Right half of a hand scanner's hollow grip, which also houses a circuit board. Positions are (forward, up) in mm from the wheel axle; the joint is the middle plane.

- Left half: M2 threads for 16 mm screws at (-27.5, 74.5), (-66.7, 65.8), (-103.5, 44.5) and (-133.2, 11). Its seats round the last three end 3 short of the joint. The 1.6 mm board lies on the middle two. A rib 1.2 wide and 1 high runs round the room.
- Front: closes on a tongue 11 thick, against a face from (-27, 84.8) to (-18.3, 59.3). The tongue ends at -33, between heights 62.5 and 79. A soft grommet for the leads, 8.6 across, sticks 5.5 out of that end at height 68.
- Foot: rests on a cover of radius 23 about (-86, -16.5). An M3 screw comes out through it, 6 off the joint and 50° behind upright.
- Tail: a cable gland's 12 mm neck at (-146, -2.5), pointing rearward. An O-ring lies round the neck. Inside, the gland has a flange 17 across and 3 thick, with flats 13 apart above and below. Outside, its nut is 21 across and ends at -163.
- A hand pushes with 25 N. IP54.
- 150 a year, with little money for tools.

The shell curves in every direction and is full of seats and ribs. An injection mould would suit it, but 150 a year don't repay one, so it is printed in PA12 powder and painted. Printing also needs no draft; it asks for 0.3 mm of play at tongue and gland.

The half is 13 mm wide at the grip, which makes 26 mm with its partner. Walls are 2.5 mm; 25 N barely stresses them. The foot spreads to 24 mm from the joint, so a sideways push doesn't rock it on the cover.

Against splashes, a groove 1.8 wide and 2 deep faces the left half's rib. A 1.5 mm sponge cord in it is squeezed to 1 mm, by a third. But the last three M2 screws pass through the room inside this cord. Past bare heads, water can creep down their 2.5 mm holes to the board, and the grip misses IP54. So each of the three is driven into a bead of neutral-cure silicone on its seat, and more of it fills the 4.3 mm hole round and over the head. Whoever opens the grip picks the silicone out first, and beds the heads afresh on closing.

Three 6.4 mm bosses reach across the joint to the left half's seats. Two of them stop 1.6 mm short and so hold the board. The M2 heads are sunk in 4.3 mm holes, out of the palm's way. A threaded insert in the foot takes the M3 screw.

CAD program (build123d, mm):

```python
"""Right handle."""

from math import asin, cos, degrees, radians, sin, sqrt
from build123d import *

X = Vector(1, 0, 0)
Y = Vector(0, 1, 0)


def polar(r, angle, about=(0, 0)):
    """A point of a side view; the angle rises from the way of travel toward the top."""
    return Vector(about) + Vector(r * cos(radians(angle)), r * sin(radians(angle)))


def at(point, y=0):
    """A point of a side view, in space."""
    return Vector(Vector(point).X, y, Vector(point).Y)


TYRE_R = 31.5
TAIL_NUT = (21, 12, 1.2)  # diameter, length, nose
ROLLER_R = 15
WHEELBASE = 86
ROLLER = Vector(-WHEELBASE, ROLLER_R - TYRE_R)
SEAM = 42
HOOD_R = 42.5
WAIST_R = 38
LIP_ANGLE, LIP_H = 46, 3.5
COVER_R = 19
CROWN_R = 23
COVER_EDGE = -15
DECK_X, DECK_Z, DECK_SLOPE, DECK_BLEND, DECK_UNDER = -58, (13, 11.5), (14, 25), 12, -2.5  # in the middle, at the seams
BROW = Vector(-48, 13.6)
BROW_R = 75.6
THROAT = (-12.6, 58.8)
CROWN = 69
COLLAR_STEP = 1.4
COLLAR = [polar(BROW_R + COLLAR_STEP, CROWN + 0.5, BROW), (-27, 84.8), (-18.3, 59.3)]
TONGUE_W, TONGUE, TONGUE_BORE, TONGUE_BORE_Z = 11, [(-22, 80), (-33, 79), (-33, 62.5), (-18, 62.5)], 8, 68
BUTTON = Vector(-7, 65.6)
GRIP_OUTER = [[(-22, 85), (-42, 82.8), (-61, 76.8), (-82, 67), (-103, 53.5), (-122.5, 36.8), (-139.5, 16), (-147, -1), (-141, -14), (-125, -18.5), (-95, -18)],
              [(-22, 81.5), (-42, 79), (-60, 73), (-80, 63.5), (-99, 51.2), (-117.5, 34.6), (-132.5, 15.5), (-138, 3), (-132.5, -6.5), (-122, -12.5), (-95, -14)]]
GRIP_INNER = [[(-14, 59), (-35, 59.4), (-53, 56), (-73, 48.3), (-90, 37.5), (-102.5, 26), (-107.5, 18), (-105, 12), (-96, 9), (-80, 7)],
              [(-14, 70), (-34, 69.8), (-55, 65), (-78, 55), (-97, 42), (-114, 26), (-121, 16), (-113, 9.5), (-97, 7.5), (-80, 7)]]
GRIP_ROWS = [(0, 0), (4, 0.03), (8, 0.2), (11, 0.55), (13, 1)]  # y, and how far from middle to cheek
ROOM_ROWS, GRIP_WALL = [(0, 0), (4.5, 0.08), (8, 0.4), (10.5, 1)], 2.5
BULKHEAD, PRINT_PLAY = 4.5, 0.3  # the wall between tongue and room
CORD_INSET = 2.1
CORD_BEND = 2
GROOVE_W = 1.8
GROOVE_DEPTH = 2
RIB_H = 1
RIM_WALL = 0.8
CORD_FRONT, CORD_KNEE = (61.5, 81.9), (-120, -11.2)  # its heights at the bulkhead, and its corner in the foot
GRIP_CENTRE, GRIP_SCREW_R, GRIP_SCREW_ANGLES = Vector(-18, -61), 135.8, (94, 111, 129, 148)
GRIP_SCREWS = [polar(GRIP_SCREW_R, angle, GRIP_CENTRE) for angle in GRIP_SCREW_ANGLES]
GRIP_SEAT, GRIP_JOINT, FOOT_ANGLE, FOOT_Y = 7.5, 3, 140, 6
APRON = [[(-78, 9.4), (-87, 8.8), (-97, 8.3), (-107, 5.5), (-113, -4)], [(-78, 9.1), (-81, 8.4), (-84, 7.8), (-87, 7.3), (-90, 5.2)]]
APRON_ROWS, FOOT_TOE = [(12, 0), (16, 0.45), (20, 0.78), (24, 1)], APRON[0][0][0]  # y, and how far from cheek to rim
TAIL_X = -146
TAIL_Z = -2.5
BUSH_COLLAR = (17, 5)
TAIL_WALL = 4
BUSH_D = 12
BUSH_FLANGE = (17, 3)
BUSH_AF = 13
HORN_W = 12
HORN_H = 6.5
CLEAT_AT, CLEAT_Y, CLEAT_ANGLE = Vector(-138.5, 3.3), 16, -12  # the probe cable's clip, on a pad of the left shell
CLEAT_W = 8
CLEAT_REACH = 7.5
BOARD_T = 1.6
THREADS = {1.6: (0.35, 1.25, 1.8), 2: (0.4, 1.6, 2.2), 3: (0.5, 2.5, 3.4), 5: (0.8, 4.2, 5.5)}
M2_BORE = 4.3


def across(y):
    return Plane.XZ.offset(-y)


def outline(points, round_by=0):
    with BuildSketch() as sketch:
        with BuildLine():
            Polyline(*points, close=True)
        make_face()
        if round_by:
            fillet(sketch.vertices(), round_by)
    return sketch.sketch


def disc(r, centre=(0, 0)):
    with BuildSketch() as sketch:
        with Locations(centre):
            Circle(r)
    return sketch.sketch


def flatted(d, across_flats):
    with BuildSketch() as sketch:
        Circle(d / 2)
        Rectangle(d, across_flats, mode=Mode.INTERSECT)
    return sketch.sketch


def prism(sketch, y0, y1, mode=Mode.ADD):
    extrude(across(y0) * sketch, y1 - y0, dir=Y, mode=mode)


def rod(start, along, d, length, mode=Mode.ADD):
    extrude(Plane(start, z_dir=along) * disc(d / 2), length, dir=along, mode=mode)


def back_line(t=1, grow=0):
    """Draws the back from the lip to the rear edge, in the middle (t = 0) or at the seams (1), and gives its ends."""
    mix = lambda a, b: a + (b - a) * t
    hood, cover, blend = mix(WAIST_R, HOOD_R) + grow, mix(CROWN_R, COVER_R) + grow, DECK_BLEND - grow
    along = polar(1, mix(*DECK_SLOPE))
    up = Vector(-along.Y, along.X)
    start = Vector(DECK_X, mix(*DECK_Z)) + up * DECK_BLEND

    def blend_centre(about, radius, way):
        off = start - about
        return start + along * (way * sqrt((radius + blend) ** 2 - off.dot(up) ** 2) - off.dot(along))

    front, rear = blend_centre(Vector(), hood, -1), blend_centre(ROLLER, cover, 1)
    lip, edge = polar(hood, LIP_ANGLE), polar(cover, 180 - degrees(asin((COVER_EDGE - ROLLER.Y) / cover)), ROLLER)
    hood_end, cover_start = front.normalized() * hood, ROLLER + (rear - ROLLER).normalized() * cover
    RadiusArc(lip, hood_end, -hood)
    RadiusArc(hood_end, front - up * blend, blend)
    Line(front - up * blend, rear - up * blend)
    RadiusArc(rear - up * blend, cover_start, blend)
    RadiusArc(cover_start, edge, -cover)
    return lip, edge


def hood_section(t):
    with BuildSketch() as sketch:
        with BuildLine():
            lip, edge = back_line(t)
            under_lip = lip - Vector(0, LIP_H)
            Polyline(edge, (ROLLER.X, COVER_EDGE), (ROLLER.X, DECK_UNDER), (0, DECK_UNDER), under_lip - polar(12, 30), under_lip, lip)
        make_face()
    return sketch.sketch


def radial(r, angle, y, about=(0, 0)):
    """A place on a bore, and the way out from its middle."""
    return at(polar(r, angle, about), y), at(polar(1, angle))


def tongue(grow=0):
    """What the handle's shells close on, with the collar that it grows from."""
    with BuildSketch() as sketch:
        add([outline(TONGUE), outline([*COLLAR, THROAT, BUTTON])])
        fillet([v for v in sketch.vertices() if Edge.make_line(COLLAR[1], COLLAR[2]).distance_to(v) < 1e-6 and COLLAR[2][1] + 1 < v.Y < COLLAR[1][1] - 1], 1.6)
        if grow:
            offset(amount=grow)
    return sketch.sketch


def grip_edge(rows, t, inset=0):
    points = [Vector(a) + (Vector(b) - Vector(a)) * t for a, b in zip(*rows)]
    ways = [(points[min(k + 1, len(points) - 1)] - points[max(k - 1, 0)]).normalized() for k in range(len(points))]
    return [point + Vector(-way.Y, way.X) * inset for point, way in zip(points, ways)]


def grip_section(t, wall=0):
    outer, inner = grip_edge(GRIP_OUTER, t, wall), grip_edge(GRIP_INNER, t, -wall)
    if wall:
        outer, inner = outer[:7], inner[:7]
    with BuildSketch() as sketch:
        with BuildLine():
            Spline(*outer)
            Spline(*inner)
            Line(outer[0], inner[0])
            Line(outer[-1], inner[-1])
        make_face()
    return sketch.sketch


def apron_section(t):
    back = grip_edge(APRON, t)
    with BuildSketch() as sketch:
        with BuildLine():
            Spline(*back)
            Polyline(back[-1], ROLLER, (FOOT_TOE, ROLLER.Y), back[0])
        make_face()
    return sketch.sketch


CLEAT = Plane(at(CLEAT_AT, CLEAT_Y), x_dir=at(polar(1, CLEAT_ANGLE)), z_dir=Y)
CORD_X, BUSH_SEAL_AT = TONGUE[1][0] - (BULKHEAD + PRINT_PLAY) / 2, (TAIL_WALL + PRINT_PLAY) / 2
GROMMET_SEAT_D = TONGUE_BORE - 0.8


def cord_line(upper, over=0):
    """The upper or lower seam, from the tongue's grommet to the O-ring on the tail's bush. It runs into both by "over"."""
    side, tail = (1 if upper else -1), TAIL_X + BUSH_SEAL_AT
    start, corner = (CORD_X, TONGUE_BORE_Z + side * (GROMMET_SEAT_D / 2 - over)), (CORD_X, CORD_FRONT[upper])
    end = (tail, TAIL_Z + side * (BUSH_D / 2 + PRINT_PLAY - over))
    with BuildLine(mode=Mode.PRIVATE) as line:
        Line(start, corner)
        if upper:
            brow = (tail, TAIL_Z + BUSH_D / 2 + 1.5)
            Spline(corner, *grip_edge(GRIP_OUTER, 0, CORD_INSET)[1:7], brow)
            Line(brow, end)
        else:
            Spline(corner, *grip_edge(GRIP_INNER, 0, -CORD_INSET)[2:7], CORD_KNEE)
            Polyline(CORD_KNEE, (tail, CORD_KNEE[1]), end)
    wire = line.wire()
    return wire.fillet_2d(CORD_BEND, [v for v in wire.vertices() if min((Vector(v) - Vector(p)).length for p in (start, end)) > 0.01])


def seam(width):
    with BuildSketch() as sketch:
        for upper in (True, False):
            SlotArc(cord_line(upper, 1), width)
    return sketch.sketch


side = -1

cheek = side * GRIP_ROWS[-1][0]
tail, collar_way = Vector(TAIL_X, 0, TAIL_Z), (Vector(COLLAR[2]) - Vector(COLLAR[1])).normalized()
with BuildPart() as room:
    loft([across(side * y) * grip_section(t, GRIP_WALL) for y, t in ROOM_ROWS])
    prism(outline([(TONGUE[1][0] - BULKHEAD, 50), (0, 50), (0, 90), (TONGUE[1][0] - BULKHEAD, 90)]), -20, 20, Mode.SUBTRACT)
with BuildPart() as shell:
    loft([across(side * y) * grip_section(t) for y, t in GRIP_ROWS])
    # At the tail, a boss for the bush, and a horn that guards its nut.
    rod(tail, X, BUSH_COLLAR[0] + 4, 12)
    horn_top, horn_end = TAIL_Z - TAIL_NUT[0] / 2 - 0.5, TAIL_X - BUSH_COLLAR[1] - TAIL_NUT[1] - 1
    prism(outline([(horn_end, horn_top), (horn_end, horn_top - HORN_H), (-122, horn_top - HORN_H + 2), (-122, horn_top)], 2), -HORN_W / 2, HORN_W / 2)
    prism(outline([(TAIL_X, TAIL_Z), (TAIL_X, horn_top - 1), (TAIL_X + 10, horn_top - 1), (TAIL_X + 10, TAIL_Z)]), -HORN_W / 3, HORN_W / 3)
    split(bisect_by=Plane.XZ, keep=Keep.TOP if side < 0 else Keep.BOTTOM)
    rod(tail, -X, TAIL_NUT[0], 5, Mode.SUBTRACT)
    if side > 0:
        with BuildSketch(CLEAT):
            with Locations((0, CLEAT_REACH / 2)):
                RectangleRounded(CLEAT_W + 1, CLEAT_REACH + CLEAT_W + 1, 3)
        extrude(amount=-CLEAT_Y * 0.75)
    # The foot and its apron sit on the roller's cover, and the front end against the head's collar.
    prism(apron_section(0), 0, side * APRON_ROWS[0][0])
    loft([across(side * y) * apron_section(t) for y, t in APRON_ROWS])
    for shape in (disc(CROWN_R, ROLLER), hood_section(0)):
        prism(shape, -SEAM, SEAM, Mode.SUBTRACT)
    prism(outline([Vector(COLLAR[1]) - collar_way * 5 - X * PRINT_PLAY, Vector(COLLAR[2]) + collar_way * 5 - X * PRINT_PLAY, (0, 50), (0, 90)]), -20, 20, Mode.SUBTRACT)
    # Inside: the room for board and leads, the sealed seam round it, seats for bush, tongue and grommet, and the screws' bosses
    add(room.part, mode=Mode.SUBTRACT)
    if side > 0:
        prism(seam(GROOVE_W - 2 * PRINT_PLAY), -RIB_H, 1)
    else:
        prism(seam(GROOVE_W + 2 * RIM_WALL), -GROOVE_DEPTH - RIM_WALL, 0)
        prism(seam(GROOVE_W), -GROOVE_DEPTH, 1, Mode.SUBTRACT)
    rod(tail, X, BUSH_D + 2 * PRINT_PLAY, TAIL_WALL, Mode.SUBTRACT)
    extrude(Plane(tail + X * TAIL_WALL, x_dir=Y, z_dir=X) * flatted(BUSH_FLANGE[0] + 2 * PRINT_PLAY, BUSH_AF + 2 * PRINT_PLAY), BUSH_FLANGE[1] + 2, dir=X, mode=Mode.SUBTRACT)
    prism(outline([(-142, -7), (-126, -7), (-118, 22), (-128, 22)], 2), -5, 5, Mode.SUBTRACT)
    prism(tongue(PRINT_PLAY), -TONGUE_W / 2, TONGUE_W / 2, Mode.SUBTRACT)
    rod((TONGUE[1][0], 0, TONGUE_BORE_Z), -X, GROMMET_SEAT_D, BULKHEAD + 1, Mode.SUBTRACT)
    # The last three screws lie inside the cord: their heads are bedded in silicone, which fills their bores
    for k, point in enumerate(GRIP_SCREWS):
        joint = side * TONGUE_W / 2 if k == 0 else GRIP_JOINT - BOARD_T * (side < 0 and k < 3)
        if k:
            rod(at(point, joint), side * Y, 6.4, abs(cheek - side * 2 - joint))
        if side < 0:
            rod(at(point, cheek), Y, THREADS[2][2] + PRINT_PLAY, 20, Mode.SUBTRACT)
            rod(at(point, -GRIP_SEAT), -Y, M2_BORE, 10, Mode.SUBTRACT)
        else:
            rod(at(point), Y, 7, GRIP_JOINT, Mode.SUBTRACT)
            rod(at(point, joint), Y, 3, 10.5 - joint, Mode.SUBTRACT)
    rod(*radial(CROWN_R - 1, FOOT_ANGLE, side * FOOT_Y, ROLLER), 4, 8, Mode.SUBTRACT)
    if side > 0:
        rod(CLEAT.origin, -Y, 4, 6.5, Mode.SUBTRACT)

result = shell.part
```
